Please design the link between a robot's upper arm and forearm. Origin: elbow axis in the arm's middle plane; x towards the wrist, y up, z towards the elbow gear.

It swings between arm sides at z = ±62. The gear's Ø62 output meets it at z = 43 with eight M4 on 46; the gear's body, Ø74, and flange, Ø95, fill z = 46 to 62. Opposite, a 78 × 10 bearing sits at z = −59 to −49, and leads enter through it.

The forearm's hollow gear lies on y = 72: Ø84 flange seated at x = 148, twelve M3 on 74, Ø64 body behind. The forearm begins at x = 163. Its 40 mm motor lies at y = 114, from x = −10 to a 6 mm plate ending at x = 97, held by M4 at z = ±31, and must come out for service.

Peak torque is 82 N m at the elbow and 43 N m along the forearm. 200 a year.

Two gears at right angles, a motor and a cable path need a hollow body with thick places only at the seats. At 200 a year that is a sand casting in A356, with 5 mm walls, milled from five sides.

A barrel of 52.5 mm radius lies on the elbow axis. It ends at z = ±60, 2 mm clear of the arm. An 8 mm hub takes the gear's output, and the bearing presses into the opposite mouth, which stays open for the leads.

A 91 mm neck carries the forearm's gear and ends at x = 160, leaving a 3 mm gap. Behind the gear it is 80 mm inside, so 82 N m gives about 3 MPa.

The top is cut off along a slanting plane, 23.7° to the forearm line. The opening supports the core in the mould, and later lets the motor in and out. Two posts run back from the front wall to x = 97 and take the motor plate's screws. A separate cover closes the cut.

CAD program (FreeCAD, mm):

```python
"""Elbow housing."""

import math
import FreeCAD as App
import Part
from FreeCAD import Vector

ELBOW_OFFSET = 72  # J3 to the J4 line
WALL = 5  # castings
STOCK = 2  # left on cast faces for machining
DRAFT = math.tan(math.radians(1.1))
PRINT = 16  # how far a core reaches out of its casting
LEAD = 0.5  # lead-in chamfers
PRESS = 0.03
ZERO_PIN = 4  # each link has a hole that lines up with the next one's at zero, for a setting pin
PITCH = {3: 0.5, 4: 0.7}
CLEAR = {4: 4.5}  # ISO 273
SIZE_20 = {"od": 95, "body": 74, "out": 19, "out_d": 62, "out_pcd": 46, "out_n": 8}
SIZE_17 = {"od": 84, "pcd": 74, "n": 12, "body": 64, "depth": 28.5}
REGISTER = 2
HUB_WALL = 8
J4_BELT_CENTRES = 42
TIE = {"thickness": 1.2, "head_l": 6.4, "head_h": 4.6}  # nylon cable ties
EYE_R = 4.4
BUNDLE = 14  # the leads that pass J3, drawn tight
J3_BEARING = {"od": 78, "width": 10}


def top(z, x=0, y=0):
    return App.Placement(Vector(x, y, z), App.Rotation())


def under(z, x=0, y=0):
    return App.Placement(Vector(x, y, z), App.Rotation(Vector(1, 0, 0), 180))


def facing(origin, way, across=(0, 1, 0)):
    way, across = Vector(*way), Vector(*across)
    return App.Placement(Vector(*origin), App.Rotation(across, way.cross(across), way, "ZXY"))


def plus_x(x, y=0, z=0):
    return facing((x, y, z), (1, 0, 0))


def minus_x(x, y=0, z=0):
    return facing((x, y, z), (-1, 0, 0))


def polar(r, angle):
    return r * math.cos(math.radians(angle)), r * math.sin(math.radians(angle))


def circle_of(at, pcd, count, start=0):
    return [at * top(0, *polar(pcd / 2, start + 360 * k / count)) for k in range(count)]


def spots(at, points):
    return [at * top(0, x, y) for x, y in points]


def pairs(*points):
    return [(x, side * y) for x, y in points for side in (1, -1)]


def flange_holes(at, unit):
    return circle_of(at, unit["pcd"], unit["n"], 15)


def output_holes(at, unit):
    return circle_of(at, unit["out_pcd"], unit["out_n"])


def tied(bundle):
    """Where a bundle's middle lies from the screw of its tie: along X and above the seat."""
    return bundle / 2 + TIE["head_h"] + EYE_R, bundle / 2 + (TIE["thickness"] + TIE["head_l"]) / 2


def around(circles, z=0, inset=0):
    """The outline that runs anticlockwise round circles (x, y, r) on their tangents. A negative r is a hollow."""
    circles = [(x, y, r - inset) for x, y, r in circles]
    normals = [math.atan2(b[1] - a[1], b[0] - a[0]) - math.acos((a[2] - b[2]) / math.dist(a[:2], b[:2])) for a, b in zip(circles, circles[1:] + circles[:1])]
    point = lambda c, t: Vector(c[0] + c[2] * math.cos(t), c[1] + c[2] * math.sin(t), z)
    edges = []
    for k, c in enumerate(circles):
        start, end = normals[k - 1], normals[k]
        sweep = (end - start) % math.tau if c[2] > 0 else -((start - end) % math.tau)
        edges.append(Part.Arc(point(c, start), point(c, start + sweep / 2), point(c, end)).toShape())
        edges.append(Part.LineSegment(point(c, end), point(circles[(k + 1) % len(circles)], end)).toShape())
    return Part.Wire(edges)


def cornered(corners, z=0, inset=0):
    """The outline through corners (x, y, radius), anticlockwise. inset: one size, or one for the side after each corner."""
    count = len(corners)
    insets = inset if isinstance(inset, list) else [inset] * count
    ways = [(Vector(*corners[(k + 1) % count][:2]) - Vector(*corners[k][:2])).normalize() for k in range(count)]
    circles = []
    for k, (x, y, r) in enumerate(corners):
        a, b = ways[k - 1], ways[k]
        turn, mean = a.cross(b).z, (insets[k - 1] + insets[k]) / 2
        r = max(r - mean, min(r, 2)) if turn > 0 else -max(r + mean, min(r, 2))
        centre = Vector(x, y, 0) + (b * (insets[k - 1] + r) - a * (insets[k] + r)) * (1 / turn)
        circles.append((centre.x, centre.y, r))
    return around(circles, z)


def oblong(x0, x1, y0, y1, r):
    return [(x0, y0, r), (x1, y0, r), (x1, y1, r), (x0, y1, r)]


def lofted(*runs):
    """One solid from runs of outlines. Each run is a smooth band, and starts where the one before it ends."""
    faces = [Part.Face(runs[0][0]), Part.Face(runs[-1][-1])]
    for run in runs:
        faces += Part.makeLoft(run, False, len(run) == 2, False, 8).Faces
    skin = Part.makeCompound(faces)
    skin.sewShape()
    solid = Part.makeSolid(skin.Shells[0])
    if not solid.isValid():
        solid.fix(1e-7, 1e-7, 1e-7)
    return solid


def drafted(outline, shape, z0, z1, slope=DRAFT):
    """A prism that narrows from z0 to z1."""
    return Part.makeLoft([outline(shape, z0), outline(shape, z1, slope * abs(z1 - z0))], True, True)


def two_way(corners, half, slope=DRAFT, outline=cornered):
    """A prism about z = 0, with draft both ways."""
    return lofted(*[[outline(corners, z, slope * abs(z)) for z in run] for run in ((-half, 0), (0, half))])


def pillow(corners, edges, straight, half, inset=0):
    """A body about z = 0: drafted up to straight, then curving in by edges (a size for each side) to flat faces at half."""
    level = lambda z, f: cornered(corners, z, [inset + DRAFT * abs(z) + f * e for e in edges])
    curve = [(straight + (half - straight) * s, s**2.2) for s in (0, 0.3, 0.58, 0.81, 1)]
    low, high = [level(-z, f) for z, f in curve[::-1]], [level(z, f) for z, f in curve]
    return lofted(low, [low[-1], level(0, 0)], [level(0, 0), high[0]], high)


def turned(profile, at=App.Placement()):
    """A solid of revolution from corners (r, z)."""
    section = Part.Face(Part.makePolygon([Vector(r, 0, z) for r, z in profile + profile[:1]]))
    return section.revolve(Vector(0, 0, 0), Vector(0, 0, 1), 360).transformed(at.toMatrix())


def boss(d, height, at, sunk=1):
    """A drafted round boss, d across at its top."""
    return turned([(0, -sunk), (d / 2 + 2 * DRAFT * (height + sunk), -sunk), (d / 2, height), (0, height)], at)


def block(x0, x1, y0, y1, z0, z1):
    return Part.makeBox(x1 - x0, y1 - y0, z1 - z0, Vector(x0, y0, z0))


POINT = 0.3  # a 118 degree drill's point, in diameters


def cutters(places, d, depth, above, lead=0, end=None):
    """A round tool at each place. end: the corners (r, z) below its full diameter, if it isn't flat."""
    r = d / 2
    mouth = [(r + lead, above), (r + lead, 0), (r, -lead)] if lead else [(r, above)]
    profile = [(0, above), *mouth, (r, -depth), *(end or [(0, -depth)])]
    return [turned(profile, place) for place in places]


def cored(places, d, depth, above, core, run_out):
    """Tools for holes that are drilled to core, deeper than their finished part."""
    end = [(core / 2, -depth), (core / 2, -depth - run_out), (0, -depth - run_out - POINT * core)]
    return cutters(places, d, depth, above, end=end)


def faced(at, above=STOCK + 4, reach=900):
    """All that stands above the place's plane is milled off."""
    return cutters([at], reach, 0, above)


def spot_faced(at, d, above=STOCK + 1, depth=0):
    return cutters([at], d, depth, above)


def bored(at, d, depth, lead=LEAD):
    """A seat, H7; the bearing's is JS7 on its drawn size, which makes it a press fit."""
    return cutters([at], d, depth, 0.2, lead)


def drilled(places, d, depth, above=STOCK + 1):
    return cutters(places, d, depth, above, end=[(0, -depth - POINT * d)])


def zero_hole(at, depth):
    return cored([at], ZERO_PIN, depth, 0.2, ZERO_PIN - 0.2, 1)


def tapped(places, d, depth, above=0.2):
    return cored(places, d, depth, above, d - PITCH[d], 2 * PITCH[d])


def sunk(places, d, above):
    """A counterbore whose floor is the place."""
    return cutters(places, d, 0, above)


PLATE_T = 6  # motor plates
PLATE_40_SLOTS = pairs((0, 31))
ARM_INSIDE = 62
J3_ZERO = (45, 150)
ELBOW_HALF, ELBOW_STRAIGHT = 55, 34
ELBOW_OUTLINE = [(115, 21, 5), (125, 138, 8), (105, 153, 14), (-104, 147, 54), (-91, 32, 30), (-26, -30, 12), (22, -38, 12), (56, -6, 12), (56, 21, 5)]
ELBOW_EDGES = [9, 11, 13, 14, 10, 6, 6, 6, 25]
DRUM_R, DRUM_HALF = 52.5, 60
NECK_D = 91
NECK_END = 160
NECK_BORE = SIZE_17["od"] + 1
SEAM_ANGLE = 23.7
SEAM_AT = (13, 94.5)
SEAM_END = 118
SEAM = App.Placement(Vector(*SEAM_AT, 0), App.Rotation(Vector(0, 0, 1), SEAM_ANGLE))  # X along the seam, Y toward the cover
SEAM_FACE = SEAM * App.Placement(Vector(), App.Rotation(Vector(1, 0, 0), -90))
BAND_SCREWS = [SEAM * face(side * ELBOW_HALF, x, -5) for face, side in ((top, 1), (under, -1)) for x in (-31, 34)]
LUG, LUG_HALF = [(57, -9, 13), (30, -2, 21)], 7
J3_OUT = ARM_INSIDE - SIZE_20["out"]
J4_SEAT = 148
J4_UNIT = plus_x(J4_SEAT, ELBOW_OFFSET)
J4_POSTS = spots(minus_x(91 + PLATE_T, ELBOW_OFFSET + J4_BELT_CENTRES), PLATE_40_SLOTS)
ELBOW_RUN, ELBOW_TIE_AT = 136.5, 45  # the leads run along the rear wall at this angle, and are tied so far from J3
ELBOW_TIE = App.Placement(Vector(), App.Rotation(Vector(0, 0, 1), ELBOW_RUN)) * facing((ELBOW_TIE_AT, tied(BUNDLE)[1], -tied(BUNDLE)[0]), (0, -1, 0), (0, 0, 1))
ZERO_NOTCH, J4_NOTCH_R = 3, NECK_D / 2 + 0.3  # J4's zero: two notches face each other under the neck


def elbow_body(inset=0):
    return pillow(ELBOW_OUTLINE, ELBOW_EDGES, ELBOW_STRAIGHT - inset / 3, ELBOW_HALF - inset, inset)


def elbow_skin():
    """The housing with its cover's shape still on it."""
    r, end, axis = NECK_D / 2, NECK_END + STOCK, plus_x(0, ELBOW_OFFSET)
    skin = elbow_body()
    skin = skin.fuse(turned([(0, -DRUM_HALF - STOCK), (DRUM_R - 1.3, -DRUM_HALF - STOCK), (DRUM_R, 0), (DRUM_R - 1.2, DRUM_HALF), (0, DRUM_HALF)]))
    skin = skin.fuse(turned([(0, 100), (r + 1.5, 100), (r + 1.5, 118), (r, 124), (r, end), (0, end + 1.2)], axis))
    skin = skin.fuse(two_way(LUG, LUG_HALF, 2 * DRAFT, around))
    skin = skin.fuse(pillow(oblong(116, NECK_END - 1, 108, 127, 7), [4] * 4, 5, 10))  # the boss on the neck
    skin = skin.fuse(turned([(0, 120), (7.5, 120), (7, 135), (5, 137.5), (0, 138)], facing((142, 0, 0), (0, 1, 0), (1, 0, 0))))
    skin = skin.fuse(drafted(cornered, oblong(143, 156, 44, 62, 2), -30, -45, slope=2 * DRAFT))  # the two pads on the neck
    pad = drafted(cornered, oblong(149, 158, 32, 41, 2), -12, -38, slope=2 * DRAFT)
    return skin.fuse(pad.common(turned([(0, 140), (r + 1.5, 140), (r + 1.5, end), (0, end)], axis)))


def elbow_room():
    mouth, hub, out = J3_BEARING["od"] / 2 - 5, J3_OUT - HUB_WALL - STOCK, DRUM_HALF + PRINT
    cast_bore, rim = SIZE_17["body"] / 2 - STOCK, SIZE_17["od"] / 2 - STOCK
    room = elbow_body(WALL)
    room = room.cut(turned([(0, hub), (36, hub), (41, hub + 3), (44, 41), (54, 43), (56, 60), (0, 60)]))
    room = room.cut(turned([(0, -60), (47, -60), (46, -46), (0, -46)]))
    room = room.cut([boss(11, 32, place * top(STOCK - 32)) for place in J4_POSTS])
    room = room.cut([boss(10, 7, place * under(-2), 0) for place in BAND_SCREWS])
    room = room.fuse(turned([(0, -out - STOCK), (mouth - 0.6, -out - STOCK), (mouth, -44), (41, -44), (46, -39), (47.3, 0), (46.5, hub - 7), (40, hub - 1), (16, hub - 1), (15, J3_OUT + STOCK), (29, J3_OUT + STOCK), (36, 51), (46, 51.5), (45.5, out), (0, out)]))
    room = room.fuse(turned([(0, 100), (cast_bore + 9, 100), (cast_bore + 10, 129), (cast_bore + 7, 132), (cast_bore, 134), (cast_bore, J4_SEAT + STOCK), (rim, J4_SEAT + STOCK + 1), (rim, NECK_END + STOCK + PRINT), (0, NECK_END + STOCK + PRINT + 2)], plus_x(0, ELBOW_OFFSET)))
    return room.cut(boss(12, 27, ELBOW_TIE * top(-27), 0))


J3_HUB = under(J3_OUT - HUB_WALL)
J3_MOUTH = under(-DRUM_HALF)
ELBOW_CUTS = {
    "mouth": faced(J3_MOUTH),
    "bearing seat": bored(J3_MOUTH, J3_BEARING["od"] - PRESS, J3_BEARING["width"] + 1),
    "bearing shoulder": spot_faced(J3_MOUTH, J3_BEARING["od"] - 5, depth=17),
    "hub face": spot_faced(J3_HUB, 56, above=STOCK + 2),
    "zero hole": zero_hole(under(-DRUM_HALF, *polar(J3_ZERO[0], J3_ZERO[1] + 90)), 6),
    "tie thread": tapped([ELBOW_TIE], 4, 10),
    "lug hole": drilled([under(-LUG_HALF, 61, -9)], 4, 2 * LUG_HALF + 1),
    "near cover threads": tapped(BAND_SCREWS[2:], 3, 10),
    "flange recess": spot_faced(top(49), SIZE_20["od"] + 2, above=12),
    "body recess": spot_faced(top(J3_OUT + REGISTER), SIZE_20["body"] + 2, above=5),
    "output register": bored(top(J3_OUT + REGISTER), SIZE_20["out_d"], REGISTER),
    "output screw holes": drilled(output_holes(top(J3_OUT), SIZE_20), CLEAR[4], HUB_WALL + 1),
    "far cover threads": tapped(BAND_SCREWS[:2], 3, 10),
    "neck face": faced(plus_x(NECK_END, ELBOW_OFFSET)),
    "reducer recess": spot_faced(J4_UNIT, NECK_BORE, above=NECK_END - J4_SEAT + 1),
    "reducer seat": bored(J4_UNIT, SIZE_17["body"], SIZE_17["depth"] + 2),
    "reducer threads": tapped(flange_holes(J4_UNIT, SIZE_17), 3, 10),
    "zero notch": sunk([plus_x(NECK_END - 6, ELBOW_OFFSET - J4_NOTCH_R)], ZERO_NOTCH, 7),
    "motor posts": sunk(J4_POSTS, 14, STOCK + 1),
    "motor plate threads": tapped(J4_POSTS, 4, 9),
    "seam": faced(SEAM_FACE, STOCK + 1),
}

housing = elbow_skin()
housing = housing.cut(block(-200, SEAM_END, STOCK, 200, -100, 100).transformed(SEAM.toMatrix()))
housing = housing.cut(elbow_room())
for tools in ELBOW_CUTS.values():
    housing = housing.cut(tools)

result = housing
Part.show(result)
```
